The owner of a robot vacuum pulls this guard off by hand to free the brush; it keeps cords out, leads the 36 N robot over 20 mm thresholds, and 200,000 are needed yearly. With x from the centre line, y forward from the drive axle and z from the floor, the brush's axis is y 110, z 23, with blades of radius 23.5 from x −123 to 154, notched to radius 16.3 every 50 mm from x −85 to 115. The housing above has its underside at z 19.3 and catch faces at z 27.5, at (±98.5, 76) and (±112.5, 141.3); 11 mm pads come through at x 0 and ±120.5, y 141.3, and sensors at (±146, 141.5) look down. The guard also carries roller holders at (±99.7, 77.5), screwed 13.8 to each side against seats at z 7, whose 2 mm roller pins it holds down at z 5, and a squeegee tongue 1.3 × 3.3 at y 89, and supports the brush's 9 mm square bearing stub beyond x 155.5. Behind it stand the housing's wings, at y 69.8, and between them the battery bay's wall, at y 69.5 and set back 6.2 mm in the middle; on the left, the wing round the brush drive fills all beyond x −125.7 up to y 131.2. In front, the housing's ledge ends at y 146.5.

The threshold and the hand that removes the guard decide most of its shape. I mould it in PC-ABS, with walls of about 2 mm.

- **Ramp:** a 25° slope starts at z 21.1, above a 20 mm edge.
- **Mouth:** about 40 mm from front to back. Five ribs, 2.6 wide, carry the ramp across it and run in the blades' notches.
- **Catches:** four snap arms with 0.7 mm barbs. The shorter ones are 10 mm long and strain about 1.5 × 1.25 × 0.7 / 10² = 1.3 %, less with their taper. Sloping barb faces let go at a firm pull.
- **Rear lip:** a groove 1.4 wide and 3.5 deep takes the squeegee.
- **Right end:** the wall's edge lies 0.05 mm under the bearing stub and traps it, so the brush needs no fastener of its own.
- **Openings:** 11.9 mm windows clear the pads, and a widening funnel under each sensor keeps its view free.

CAD program (CadQuery, mm):

```python
"""Brush guard."""

import math
import cadquery as cq

SIDES = (1, -1)  # right, left
THIN = 2.0
DRAFT = 0.5
SMALL_BOSS_D = 5.0
SMALL_PILOT_D = 1.7
SHUT = 3.5  # the lean of a tall edge along which the two halves of a mould shut
FRONT_Y = 161
BELLY_Z = 13
PAD_XS = (-120.5, 0, 120.5)
PAD_Y = 141.3
BAY_HUMP = (18, 29, 6.2)  # half widths at its crown and foot, depth
FRONT_ROLLER = (99.7, 77.5)
FRONT_ROLLER_D = 10
HOLDER_SCREW_X = 13.8
HOLDER_SEAT_Z = 5.2
BRUSH = (110, 23)  # y, z
RIB_XS = [-85 + 50 * k for k in range(5)]
RIB_W = 2.6
CHAMBER_R, CHAMBER_X0, CHAMBER_X1 = 24.5, -125.5, 155.5
HOUSING_X = 158.5
HOUSING_Y1 = 69.8
HOUSING_Y2 = 146.5
LEDGE_Z0 = 19.3
LEDGE_Z1 = 21.7
RAMP_NOSE, RAMP_ANGLE, MOUTH_Y, LEDGE_BEVEL = (152, 21.1), 25, 131.5, 1.7  # one slope under guard, ribs, pads and wing; it begins above a threshold of 20
POCKET_X = 128.5
DROP_SENSOR = (146, 141.5)
STUB = 9
LIP_YS, LIP_Z, GROOVE = (87, 91), 3.2, (88.3, 89.7, 6.7)  # the guard's rear lip; its groove for the squeegee
CATCHES, CATCH_W, CATCH_Z, BARB = [(98.5, 76), (112.5, PAD_Y)], 4.4, 27.5, 0.7


def slope(height, angle=DRAFT):
    return height * math.tan(math.radians(angle))


def pair(*points):
    """The points on the right side and their mirror images."""
    return [(s * p[0], *p[1:]) for p in points for s in SIDES]


def outline(plane, *corners):
    """A closed wire on a workplane through the corners (x, y); (x, y, r) is rounded."""
    sketch = plane
    for i, corner in enumerate(corners):
        before, after = corners[i - 1], corners[(i + 1) % len(corners)]
        at, r = cq.Vector(*corner[:2]), corner[2] if len(corner) > 2 else 0
        points = [at]
        if r:
            a = (cq.Vector(*before[:2]) - at).normalized()
            b = (cq.Vector(*after[:2]) - at).normalized()
            half = a.getAngle(b) / 2
            points = [at + a * (r / math.tan(half)), at + (a + b).normalized() * (r / math.sin(half) - r), at + b * (r / math.tan(half))]
        points = [(p.x, p.y) for p in points]
        sketch = sketch.lineTo(*points[0]) if i else sketch.moveTo(*points[0])
        if r:
            sketch = sketch.threePointArc(*points[1:])
    return sketch.close()


def across(x0, x1, *corners):
    """A section in (y, z), extruded from x0 to x1."""
    return outline(cq.Workplane("YZ", origin=(x0, 0, 0)), *corners).extrude(x1 - x0)


def block(x0, x1, y0, y1, root, tip, draft=DRAFT):
    """A rectangular extrusion that narrows from height root toward height tip."""
    base = cq.Workplane("XY", origin=((x0 + x1) / 2, (y0 + y1) / 2, root)).rect(x1 - x0, y1 - y0)
    return base.extrude(tip - root, taper=draft) if draft else base.extrude(tip - root)


def ramp_z(y):
    return RAMP_NOSE[1] - slope(RAMP_NOSE[0] - y, RAMP_ANGLE)


def ramp_y(z):
    return RAMP_NOSE[0] - slope(RAMP_NOSE[1] - z, 90 - RAMP_ANGLE)


def on_ramp(y, above=0.0):
    return y, ramp_z(y) + above


def hump_plan():
    """The corners of the edge that follows the battery bay's hump, from the left."""
    crown, foot, depth = BAY_HUMP
    return [(1 - foot, HOUSING_Y1, 10), (1 - crown, HOUSING_Y1 - depth, 10), (crown - 1, HOUSING_Y1 - depth, 10), (foot - 1, HOUSING_Y1, 10)]


def guard_section():
    """The ramp ends in a nose that stands in front of the housing's bevelled ledge."""
    lip = [(LIP_YS[0] - 0.2, GROOVE[2] + 0.5), (LIP_YS[0], LIP_Z), (LIP_YS[1], LIP_Z)]
    nose = [RAMP_NOSE, (RAMP_NOSE[0] - 0.2, LEDGE_Z1), (HOUSING_Y2 + 0.4, LEDGE_Z1), on_ramp(HOUSING_Y2 + 0.3, LEDGE_BEVEL - 0.1), (ramp_y(LEDGE_Z0 - LEDGE_BEVEL + 0.1), LEDGE_Z0)]
    return [(55, BELLY_Z), (74.5, BELLY_Z, 6), (83.5, 11.4, 7), *lip, (*on_ramp(BRUSH[0] + 2.5), 14), *nose, (55, LEDGE_Z0)]


def sensor_funnel(wall=0.0):
    """The pockets under the drop sensors, from their mouths in the ramp."""
    (x, y), x0, x1, y0, y1 = DROP_SENSOR, POCKET_X + 1 - wall, HOUSING_X - 2 + wall / 2, MOUTH_Y + 1.7 - wall, HOUSING_Y2 - 0.5
    mouth = [cq.Vector(u, *on_ramp(v, 0.5 if wall else -0.3)) for u, v in ((x0, y0), (x1, y0), (x1, y1), (x0, y1))]
    top = [cq.Vector(x + u * (9.7 + wall), y + v * (3.2 + wall), LEDGE_Z0 + (0 if wall else 0.05)) for u, v in ((-1, -1), (1, -1), (1, 1), (-1, 1))]
    funnel = cq.Solid.makeLoft([cq.Wire.makePolygon(mouth, close=True), cq.Wire.makePolygon(top, close=True)], True)
    return cq.Workplane(obj=funnel).mirror("YZ", union=True)


def holder_screws():
    return pair(*[(FRONT_ROLLER[0] + s * HOLDER_SCREW_X, FRONT_ROLLER[1]) for s in SIDES])


x, left, y, front, mouth = HOUSING_X, CHAMBER_X0 + 0.3, BRUSH[0], MOUTH_Y, LIP_YS[1]


def plan(root, inset=0.0):
    """The guard's drafted plan from height root down to 0: the chamber's width, and a wing on the left."""
    chamber = outline(
        cq.Workplane("XY", origin=(0, 0, root)),
        (left, HOUSING_Y1 + 0.2),
        *[(u, v + 0.2, r) for u, v, r in hump_plan()],
        (x, HOUSING_Y1 + 0.2),
        (x, FRONT_Y),
        (left, FRONT_Y),
    )
    if inset:
        chamber = chamber.offset2D(-inset)
    wing = block(inset - x, 0, front + inset, FRONT_Y - inset, root, 0)
    return chamber.extrude(-root, taper=DRAFT).union(wing)


room = [(50, BELLY_Z + THIN), (75, BELLY_Z + THIN, 8), (84.6, 13.1, 9), (GROOVE[1] + 0.2, GROOVE[2] + 1.6), (mouth, GROOVE[2]), (y, GROOVE[2]), on_ramp(front, 2.2), on_ramp(HOUSING_Y2, 2.2), (50, LEDGE_Z1)]
guard = plan(LEDGE_Z1).intersect(across(-170, 170, *guard_section()))
hollow = plan(LEDGE_Z0, 1.9).intersect(across(-170, 170, *room))
guard = guard.cut(hollow)

# The mouth; its front wall carries the chamber on down
wall_y = y + CHAMBER_R + 1.5
guard = guard.union(across(left - 1, CHAMBER_X1 + 2, on_ramp(front, 0.5), on_ramp(wall_y, 0.5), (wall_y - 0.1, LEDGE_Z0), (front, LEDGE_Z0)))
opening = [(mouth, 0), (front - 0.1, 0), on_ramp(front + 0.05, 0.7), (y + CHAMBER_R - 1.2, 15.5), (y + CHAMBER_R, LEDGE_Z1),
           (mouth - 0.1 - slope(LEDGE_Z1 - GROOVE[2] - 1, SHUT), LEDGE_Z1), (mouth - 0.1, GROOVE[2] + 1)]
passage = across(left - 1, x, *opening).intersect(block(left - 2, CHAMBER_X1 + 1.4, HOUSING_Y1, FRONT_Y, LEDGE_Z1, 0, draft=0.6))
guard = guard.cut(passage).union(sensor_funnel(1.5)).cut(sensor_funnel())

# The ribs carry the ramp on to the floor
rib = [(mouth - 0.5, LIP_Z), (mouth + 0.5, LIP_Z), (*on_ramp(y), 30), on_ramp(front + 2.2), on_ramp(front + 2.2, 2.8), (*on_ramp(y - 0.4, 2.8), 27), (mouth - 0.5, LIP_Z + 2.6)]
runner = across(-RIB_W, RIB_W, *rib).intersect(block(-RIB_W / 2, RIB_W / 2, HOUSING_Y1, FRONT_Y, 0, LEDGE_Z0))
for at in RIB_XS:
    guard = guard.union(runner.translate((at, 0, 0)))
for pad in PAD_XS:
    guard = guard.cut(block(pad - 6.1, pad + 6.1, PAD_Y - 6.1, PAD_Y + 6.1, 0, LEDGE_Z1 + 1, draft=0.6))
guard = guard.cut(block(CHAMBER_X1, x + 1, y - STUB / 2 - 0.2, y + STUB / 2 + 0.2, LEDGE_Z0 + 1, BRUSH[1] - STUB / 2 - 0.05, draft=0))
guard = guard.cut(block(left + 1.2, CHAMBER_X1, *GROOVE[:2], LIP_Z, GROOVE[2]))

# Bosses for the roller holders, and legs that bear on their pins
boss_z, screw_z, screw_end = BELLY_Z + 0.4, HOLDER_SEAT_Z + 1.8, LEDGE_Z0 - 3.3
for tip in (screw_z, LEDGE_Z0 - 2):
    guard = guard.union(
        cq.Workplane("XY", origin=(0, 0, boss_z))
        .pushPoints(holder_screws())
        .circle(SMALL_BOSS_D / 2)
        .extrude(tip - boss_z, taper=DRAFT)
    )
# The hole for a tapping screw is deep, so it is drafted; it has a lead-in
pilot_r, lead = (SMALL_PILOT_D + 0.06) / 2, 0.2
pilot = (
    cq.Workplane("XZ")
    .polyline([
        (0, screw_z - 1),
        (pilot_r + lead, screw_z - 1),
        (pilot_r + lead, screw_z),
        (pilot_r, screw_z + lead),
        (pilot_r - slope(screw_end - screw_z, 0.6), screw_end),
        (0, screw_end),
    ])
    .close()
    .revolve(360, (0, 0, 0), (0, 1, 0))
)
for at in holder_screws():
    guard = guard.cut(pilot.translate((*at, 0)))
for u, v in pair(FRONT_ROLLER):
    for s in SIDES:
        guard = guard.union(block(u + s * 7.1 - 0.9, u + s * 7.1 + 0.9, v - 0.9, v + 0.9, boss_z, FRONT_ROLLER_D / 2 + 1))

# Four tapered snap arms, 10 and 13 long, strained 1.2 % at most; their faces, 48 degrees from level, let go at a firm pull. Their windows lie over the holders and beside the pads
barb = [(-0.05, CATCH_Z - 0.2), (0.1 + BARB, CATCH_Z + 0.75), (0.1 + BARB, CATCH_Z + 1), (-0.2, CATCH_Z + 3), (-1.05, CATCH_Z + 3)]
window = block(-0.2, 2.1, -CATCH_W / 2 - 0.3, CATCH_W / 2 + 0.3, 5, LEDGE_Z0, draft=0)
for (u, v), floor in zip(pair(*CATCHES), [BELLY_Z + THIN] * 2 + [ramp_z(PAD_Y) + 2.2] * 2):
    arm = (
        outline(cq.Workplane("XZ"), (-2.2, floor - 1.1), (-0.2, floor - 1.1), *barb, (-1.45, floor + 1, 1.5), (-2.2, floor))
        .extrude(CATCH_W, both=True)
        .intersect(block(-3, 3, -CATCH_W / 2, CATCH_W / 2, floor - 1.2, CATCH_Z + 4, draft=SHUT))
    )
    # each barb points toward its catch's own +x
    turn = 180 if u < 0 else 0
    guard = guard.union(arm.rotate((0, 0, 0), (0, 0, 1), turn).translate((u, v, 0)))
    guard = guard.cut(window.rotate((0, 0, 0), (0, 0, 1), turn).translate((u, v, 0)))

result = guard
```
